Everything at the front of a toy robot is pinned to one upright piece, which is itself pinned to the hull behind it. Positions are (sideways, up) in mm, from the middle of the robot at the height of the hull's lower pins.

- Pins from the hull side: (±24, 0) and (±24, 8).
- Pins to the chin in front: (±8, 0).
- Pins to the cross beam that carries nose and bumper: (±16, 16).
- Every pin needs a 4.9 mm hole, counterbored 6.2 x 0.8 mm at both faces.
- Room from hull parts to front parts: 8.2 mm.
- Worst load: a bumper tip catches and turns the nose. One cross-beam pin is pushed with 7 N and the other pulled with 5 N.
- Children expect pin holes on the 8 mm grid.
- Yearly need: 100,000.

The pins lie in a low row and two raised pairs, so I join them as a wide U. A bottom row of seven holes links the hull's lower pins and carries the chin. At each end a tower two holes wide rises to 16 mm and brings the cross beam's pins back to the hull's. The middle carries nothing higher up and stays open, which saves plastic.

The 7 N acts 8 mm above the hull's upper pins, or 56 N mm. Across the two holes of a tower the modulus is about 40 mm³, so the stress is only 1.4 MPa. ABS is plenty, and the hole pattern sets the size instead of the load.

It is 7.8 mm thick, which leaves 0.4 mm in the gap. Holes and pockets all run from front to back. The mould parts at half thickness, so that both counterbores draw, and it needs no side cores.

CAD program (CadQuery, mm):

```python
"""Bulkhead."""

import cadquery as cq

M = 8  # grid
PLAY = 0.1  # each block stands this far inside its cell
THICK = M - 2 * PLAY  # a beam, along its holes
WIDE = 7.4  # a beam, across its holes
HOLE = 4.9
COUNTERBORE, COUNTERBORE_DEEP = 6.2, 0.8
CATCH = THICK / 2 - COUNTERBORE_DEEP  # from a hole's middle to the step that a pin's lip holds on
LAND = 1.4
DRAFT = 0.6
SIDES = {"left": 1, "right": -1}

# An outline drafted both ways from the parting
R = (WIDE + 0.1) / 2
body = (
    cq.Workplane("XY")
    .moveTo(-3 * M, -R)
    .lineTo(3 * M, -R)
    .tangentArcPoint((R, R))
    .lineTo(3 * M + R, 2 * M)
    .tangentArcPoint((-R, R))
    .lineTo(2 * M, 2 * M + R)
    .tangentArcPoint((-R, -R))
    .lineTo(2 * M - R, R)
    .lineTo(-2 * M + R, R)
    .lineTo(-2 * M + R, 2 * M)
    .tangentArcPoint((-R, R))
    .lineTo(-3 * M, 2 * M + R)
    .tangentArcPoint((-R, -R))
    .lineTo(-3 * M - R, 0)
    .tangentArcPoint((R, -R))
    .close()
    .extrude(THICK / 2, taper=DRAFT)
    .mirror("XY", union=True)
)

# A profile of (radius, z), revolved
half = [(HOLE / 2, LAND), (HOLE / 2 + 0.03, CATCH), (COUNTERBORE / 2 - 0.03, CATCH), (COUNTERBORE / 2 + 0.03, CATCH + 2), (0, CATCH + 2)]
pin_hole = (
    cq.Workplane("XZ")
    .polyline([(r, -z) for r, z in reversed(half)] + half)
    .close()
    .revolve(360, (0, 0, 0), (0, 1, 0))
    .val()
)

# The four small pockets between two holes of a beam
web_pockets = (
    cq.Workplane("XY", origin=(0, 0, -THICK / 2))
    .polyline([(0, 1.4), (1.05, 2.65), (-1.05, 2.65)])
    .close()
    .extrude(THICK / 2 - LAND, taper=2)
    .mirror("XY", union=True)
    .mirror("XZ", union=True)
    .val()
)
upright_pockets = web_pockets.rotate(cq.Vector(0, 0, 0), cq.Vector(0, 0, 1), 90)

holes = [(k * M, 0) for k in range(-3, 4)]
webs = [((k + 0.5) * M, 0) for k in range(-3, 3)]
upright_webs = []
for s in SIDES.values():
    holes += [(s * i * M, j * M) for i in (2, 3) for j in (1, 2)]
    webs.append((s * 2.5 * M, 2 * M))
    upright_webs += [(s * i * M, (j + 0.5) * M) for i in (2, 3) for j in (0, 1)]

for places, tool in ((holes, pin_hole), (webs, web_pockets), (upright_webs, upright_pockets)):
    body = body.cut(cq.Workplane("XY").pushPoints(places).eachpoint(lambda loc: tool.moved(loc)))

result = body
```
